Please design the first gear of a small greased gearbox. It sits on a motor shaft and drives an acetal crown wheel.

Measure from the motor's mounting face. The shaft is 2 mm steel and ends at 9.5 mm. From 4 to 9 mm it has 12 knurled ridges, 2.1 mm across. The motor's nose ends at 1.6 mm.

The crown wheel has 32 teeth, module 0.5, pressure angle 20 degrees, and the reduction is 3.2:1. Its teeth lie between 6.5 and 7.7 mm from the face. Their tips are 2.05 mm from the motor axis and their roots 3.15 mm. On the opposite side another wheel passes 3.3 mm from the axis.

Speed is 9,600 rpm. Stall torque is 1.7 N mm. The gear must never slip on its shaft. 24,000 a year.

A 3.2:1 reduction from 32 teeth fixes this gear at 10 teeth. At module 0.5 its tips are at radius 3.0. That leaves 0.15 mm to the crown wheel's roots and 0.3 mm to the wheel on the other side.

Nylon is the partner for acetal, since unlike plastics wear less on each other. It is also tough enough to be pressed over a knurl without splitting. The tooth load is small: 1.7/2.5 = 0.7 N at stall.

The bore is 1.95 mm, so it grips the 2 mm shaft and the ridges bite in. Between bore and tooth roots 0.9 mm of material is left to hold that grip. The gear is 4.5 mm long. Pressed on from 4 to 8.5 mm, it covers most of the knurl and the whole of the crown teeth, with room for error at both ends. A 0.15 mm chamfer at each end of the bore starts it on the shaft. Straight teeth let it be moulded along its axis.

The part in build123d (millimetres):

```python
"""Motor pinion. z = 0 is its end toward the motor, 4 mm from the motor's mounting face; z runs toward the shaft's tip."""

import math
from build123d import *

MODULE, PRESSURE_ANGLE, THINNING = 0.5, 20, 0.06
PINION = 10
CROWN_PINION = 12
SECOND = 36
SECOND_PINION = 18
THIRD = 30
TOOTH_FORMS = {PINION: (0, 1, 1.25), CROWN_PINION: (0.3, 1.3, 1.25), SECOND: (-0.3, 1, 1.55), SECOND_PINION: (0, 1.2, 1.45), THIRD: (0, 1.2, 1.45)}
PINION_L = 4.5
PINION_GRIP = 0.05
MOTOR_SHAFT_D = 2


def polar(r, degrees):
    return r * math.cos(math.radians(degrees)), r * math.sin(math.radians(degrees))


def teeth(count, turn=0.0):
    """Involute teeth; turn is in pitches."""
    pitch_r = MODULE * count / 2
    shift, tip, depth = TOOTH_FORMS[count]
    base_r, tip_r, root_r = pitch_r * math.cos(math.radians(PRESSURE_ANGLE)), pitch_r + tip * MODULE, pitch_r - depth * MODULE
    thickness = MODULE * (math.pi / 2 + 2 * shift * math.tan(math.radians(PRESSURE_ANGLE))) - THINNING
    start_r = max(base_r, root_r + 0.1)

    def involute(r):
        angle = math.acos(min(1, base_r / r))
        return math.tan(angle) - angle

    def half(r):
        return math.degrees(thickness / (2 * pitch_r) + involute(pitch_r) - involute(max(r, start_r)))

    with BuildSketch(mode=Mode.PRIVATE) as wheel:
        with BuildLine():
            for k in range(count):
                middle = 360 * (k + turn) / count
                for way in (-1, 1):
                    root, *flank = [polar(r, middle + way * half(r)) for r in (root_r, start_r, (start_r + tip_r) / 2, tip_r)]
                    Line(root, flank[0])
                    ThreePointArc(*flank)
                Line(polar(tip_r, middle - half(tip_r)), polar(tip_r, middle + half(tip_r)))
                Line(polar(root_r, middle + half(root_r)), polar(root_r, middle + 360 / count - half(root_r)))
        make_face()
    return wheel.sketch


def toothed(count, bottom, top, turn=0.0):
    with BuildPart(mode=Mode.PRIVATE) as wheel:
        extrude(Pos(Z=bottom) * teeth(count, turn), amount=top - bottom, dir=(0, 0, 1))
    return wheel.part


with BuildPart() as pinion:
    add(toothed(PINION, 0, PINION_L))
    Hole((MOTOR_SHAFT_D - PINION_GRIP) / 2)
    chamfer(pinion.edges().filter_by(GeomType.CIRCLE).sort_by(SortBy.LENGTH)[-2:], 0.15)

result = pinion.part
```
